The dial shows the units of a pipette's volume, 10 µl a turn, and starts the carry to the next digit ring. It turns with the spindle and passes the thumb's force to it.

Measured from its lower face:
- Spindle stem 4.94 mm; a 7 mm brass hub, 2.8 mm long with a groove, is to be held from 4 mm up.
- Carry pinion 5.6 mm from the axis: module 0.4, eight teeth, alternately long, 1.9 mm tip radius. Short teeth reach 0.65 mm, long ones 1.8 mm with float. One quarter turn per revolution.
- From below at 4 mm: a 2 mm sprung ball at 6.25 mm radius, clicking every 0.5 µl, and a lock with three teeth between 5.85 and 7 mm radius, 18 degrees apart.
- A push-on cap, 15.3 mm in bore, must drive it and lift off by hand.
- 30 N down, 0.15 N·m against the lock.
- 20,000 a year.

Ball and lock both come from below, so one ring of notches can serve both. Ten microlitres a turn in 0.5 µl clicks makes 20 notches. Each is 1 mm wide and opens to 1.8 mm. At the ball's radius the pitch is 1.96 mm, which leaves hardly any flat where ball or lock could rest between clicks.

I mould the dial in acetal, which slides dry, round the brass hub. All teeth and notches lie along the pull, in one half of the mould.

At the bottom, two teeth give the pinion its quarter turn. The 8.5 mm rim above holds the pinion still. I mould it without ticks: even grooves 0.15 mm deep would be shut in by the crown above and by the smooth rim that the long teeth need below, and couldn't leave the mould. The 20 ticks are marked on the black acetal by laser instead, 0.3 mm wide, from 2 to 4 mm, clear of the long teeth. The crown is 14 mm across and 1.6 mm thick. Over it lies a 15.2 mm flange with a chamfered lower edge, under which the cap can snap and lift off again. Two lugs on top let the cap turn the dial.

The part in CadQuery (millimetres):

```python
"""Dial. The units ring, with the crown for detent and lock; the notches' mouths leave hardly a flat for either to stand on."""

from math import radians, tan
import cadquery as cq

SPOT = tan(radians(30))
CLICKS = 20
TIP_SEAT = 7
TIP_L = 50
CONE_Z = TIP_L - TIP_SEAT  # the cone's end, from which the pipette's heights count
ROD_TOP = CONE_Z + 171.5
STEM_BORE = 5.04
STEM_TOP = 63.7
STEM_END_D = 3.6
CLAMP_D = 2.5
COUNTER_Z = CONE_Z + 222.6
DIGIT_PITCH = 3.7
DIGIT_D = 8.5
TOOTH_T = 0.8
WHEEL_TEETH, WHEEL_ROOT, WHEEL_FLANK = 20, 3.55, [(3.45, 0.33), (4, 0.26), (4.24, 0.16)]
PINION_FLOAT = 0.35
DIAL_Z = COUNTER_Z + 2 * DIGIT_PITCH
CROWN_Z, CROWN_D, CROWN_T, HUB_D, NOTCH_W, DIAL_D, DIAL_T = 4, 14, 1.6, 10, 1, 15.2, 1.2
DIAL_TOP = DIAL_Z + CROWN_Z + CROWN_T + DIAL_T
INSERT_D, INSERT_L, INSERT_GROOVE = 7, CROWN_T + DIAL_T, (1, 0.9, 6.2)  # the dial's brass hub; its groove's foot, width and root
HUB_MOUTH_D = STEM_END_D + 2 * SPOT * (ROD_TOP + STEM_TOP - DIAL_Z - CROWN_Z)
NOTCH_MOUTH = 1.8
LUG_W = 2
BEAD = 0.35
BEAD_RISE = 0.5


def revolved(*outline):
    """The solid of an outline of (radius, z) about the axis."""
    return cq.Workplane("XZ").polyline(outline).close().revolve(360, (0, 0, 0), (0, 1, 0))


def toothed(root, flank, angles):
    """A disc with a tooth at each of the angles."""
    foot, middle, tip = flank
    tooth = (
        cq.Workplane("XY")
        .moveTo(*foot)
        .threePointArc(middle, tip)
        .lineTo(tip[0], -tip[1])
        .threePointArc((middle[0], -middle[1]), (foot[0], -foot[1]))
        .close()
        .extrude(TOOTH_T)
    )
    wheel = cq.Workplane("XY").circle(root).extrude(TOOTH_T)
    for angle in angles:
        wheel = wheel.union(tooth.rotate((0, 0, 0), (0, 0, 1), angle))
    return wheel


def mirrored(half):
    """The whole outline, from the points of its right half."""
    return [*half, *[(-u, v) for u, v in half[::-1]]]


def groove(z, width, root):
    """The ring that a groove from z up takes away."""
    return revolved((root / 2, z), (10, z), (10, z + width), (root / 2, z + width))


def digit_drum(height):
    """A ring's two carry teeth and its rim, notched above the gap between them; the teeth stand half a digit short of the pinion."""
    gap = 180 - 360 / WHEEL_TEETH
    teeth = toothed(WHEEL_ROOT, WHEEL_FLANK, [gap - 180 / WHEEL_TEETH, gap + 180 / WHEEL_TEETH])
    rim = cq.Workplane("XY", origin=(0, 0, TOOTH_T)).circle(DIGIT_D / 2).extrude(height)
    gap_cut = (
        cq.Workplane("XY", origin=(0, 0, TOOTH_T))
        .polyline([(WHEEL_ROOT, -0.25), (WHEEL_ROOT + 0.85, -0.55), (WHEEL_ROOT + 0.85, 0.55), (WHEEL_ROOT, 0.25)])
        .close()
        .extrude(TOOTH_T + PINION_FLOAT)
        .rotate((0, 0, 0), (0, 0, 1), gap)
    )
    return teeth.union(rim).cut(gap_cut)


def make_hub():
    """Knurled, and moulded into the dial. The screw draws it onto the spindle's cone, metal to metal; loosened, it turns there to calibrate."""
    return (
        cq.Workplane("XY")
        .circle(INSERT_D / 2)
        .extrude(INSERT_L)
        .cut(groove(*INSERT_GROOVE))
        .faces("<Z")
        .workplane()
        .cskHole(CLAMP_D + 0.2, HUB_MOUTH_D, 60)
    )


notch = (
    cq.Workplane("YZ")
    .polyline(mirrored([(NOTCH_MOUTH / 2, 0), (NOTCH_W / 2, (NOTCH_MOUTH - NOTCH_W) / 2), (NOTCH_W / 2, CROWN_T)]))
    .close()
    .extrude(3)
)
notches = (
    cq.Workplane("XY", origin=(0, 0, CROWN_Z))
    .polarArray(HUB_D / 2, 0, 360, CLICKS)
    .eachpoint(lambda loc: notch.val().moved(loc))
)
crown = cq.Workplane("XY", origin=(0, 0, CROWN_Z)).circle(CROWN_D / 2).extrude(CROWN_T).cut(notches)
disc = revolved(
    (0, 0), (DIAL_D / 2 - BEAD, 0), (DIAL_D / 2, BEAD_RISE), (DIAL_D / 2, DIAL_T), (0, DIAL_T)
).translate((0, 0, CROWN_Z + CROWN_T))
lugs = (
    cq.Workplane("XY", origin=(0, 0, DIAL_TOP - DIAL_Z))
    .rarray(HUB_D - 1.2, 1, 2, 1)
    .rect(1.6, LUG_W)
    .extrude(1)
)
bore = cq.Workplane("XY").circle(STEM_BORE / 2).extrude(DIAL_TOP - DIAL_Z)

dial = (
    digit_drum(CROWN_Z - TOOTH_T)  # its ticks are marked by laser, from 2 to 4 mm: the mould couldn't release grooves
    .union(crown)
    .union(disc)
    .union(lugs)
    .cut(bore)
    .cut(make_hub().translate((0, 0, CROWN_Z)))
)

result = dial
```
